- Pushes a slit valve's gate up from outside the vacuum, and draws it down 44 mm.
- Datum: stem axis and slot's middle, gate shut; y rearward, z up.
- Gate: hub face at y 1, z −69 to −35, with a beam above it. Two M5 screws at x 0, z −46 and −58.5; two 4×12 mm dowels, half in each part, at x 6.5, z −39.5 and x −6.5, z −65.
- Bonnet hole 23.5 mm, bellows bore 24 mm. The bellows' stainless collar, 20 mm bore and 6 mm high, is welded on with its top at z −166.
- Two 20 mm bushes: z −238 to −218 and −297 to −277.
- Crosshead: 0.5 mm shim on a floor at z −310.5, M8 screw from below. A wall at y 7 squares the gate.
- Load: 2.1 kN along the axis.
- Upper end at 1e-8 mbar and up to 120 °C.
- Yearly need: 400.

One bar of 316L reaches from the gate to the crosshead, because it welds to the bellows' collar and suits the vacuum. It is turned, then its two flats are milled.

The upper part is 22 mm thick, which leaves 0.75 mm all round in the bonnet's hole. At z −166 it steps down to a ground journal of 19.97 mm, and the step locates the collar. With the gate open, the collar still stays 2 mm above the upper bush.

The gate's flat leaves 12 mm of metal. The stem stays 0.5 mm clear of the hub's lower end and of the beam, so the dowels alone set the gate's height. If they take the whole load, their holes bear 2,100 N / (2 × 4 × 5.5 mm) = 48 MPa. These holes and the M5 threads run right through, so they trap no gas.

The lower flat, at y 7, lies on the crosshead's wall and keeps the gate parallel to the slot.

CAD program (CadQuery, mm):

```python
"""Stem."""

import cadquery as cq

BODY_H = 148
BODY_TOP = 40.5
BODY_LOW = BODY_TOP - BODY_H
NOTCH_H = 17
NOTCH_Z = BODY_LOW + NOTCH_H
GATE_LOW = -35
HUB_Y = 1
HUB_LOW = -69
GATE_SCREWS = [(0, -46), (0, -58.5)]
GATE_DOWELS, GATE_DOWEL = [(6.5, -39.5), (-6.5, -65)], (4, 12)  # they centre and level the gate on the stem
HEAD_H = 37
SEAM_Z = NOTCH_Z - HEAD_H
PRESS = 0.02
WELL_Z = -117
AIR_GAP = 0.5
BLOCK_TOP = SEAM_Z - AIR_GAP
STEM_D, JOURNAL_D, SHAFT_PLAY = 22, 20, 0.03
STEM_TOP, STEM_STEP = GATE_LOW - 0.5, HUB_LOW - 0.5
KEY_Y, KEY_L = 7, 13  # this flat, cut with the gate's, is pressed on the crosshead and squares the gate
SHIM_T = 0.5  # picked at assembly, it sets the seal's squeeze
BELLOWS_L = 40
FLANGE_T = 6
NECK_H = 2
LIP_T = 1
COLLAR_Z = WELL_Z - FLANGE_T - NECK_H - LIP_T - BELLOWS_L
BLOCK_H = 170
BLOCK_LOW = BLOCK_TOP - BLOCK_H
END_TAP = 14
SOCKET_DEEP = 12.5
STEM_LOW = BLOCK_LOW - SOCKET_DEEP + SHIM_T


def turned(profile):
    """A round piece from its (diameter, z) outline."""
    return (
        cq.Workplane("XZ")
        .polyline([(d / 2, z) for d, z in profile])
        .close()
        .revolve(360, (0, 0, 0), (0, 1, 0))
    )


d = JOURNAL_D - SHAFT_PLAY
stem = turned([(0, STEM_LOW), (d - 1, STEM_LOW), (d, STEM_LOW + 1), (d, COLLAR_Z), (STEM_D, COLLAR_Z), (STEM_D, STEM_TOP), (0, STEM_TOP)])
for y, z in ((HUB_Y, STEM_STEP), (KEY_Y, STEM_LOW + KEY_L - BODY_H)):
    stem = stem.cut(
        cq.Workplane("XY", origin=(0, y, z)).box(2 * STEM_D, STEM_D, BODY_H, centered=(True, False, False))
    )

hub = cq.Workplane("XZ", origin=(0, HUB_Y, 0))
stem = (
    stem
    .cut(hub.pushPoints(GATE_SCREWS).circle(5 / 2).extrude(STEM_D))
    .cut(hub.pushPoints(GATE_DOWELS).circle((GATE_DOWEL[0] - PRESS) / 2).extrude(STEM_D))
    .cut(cq.Workplane("XY", origin=(0, 0, STEM_LOW)).circle(8 / 2).extrude(END_TAP))
)

result = stem
```
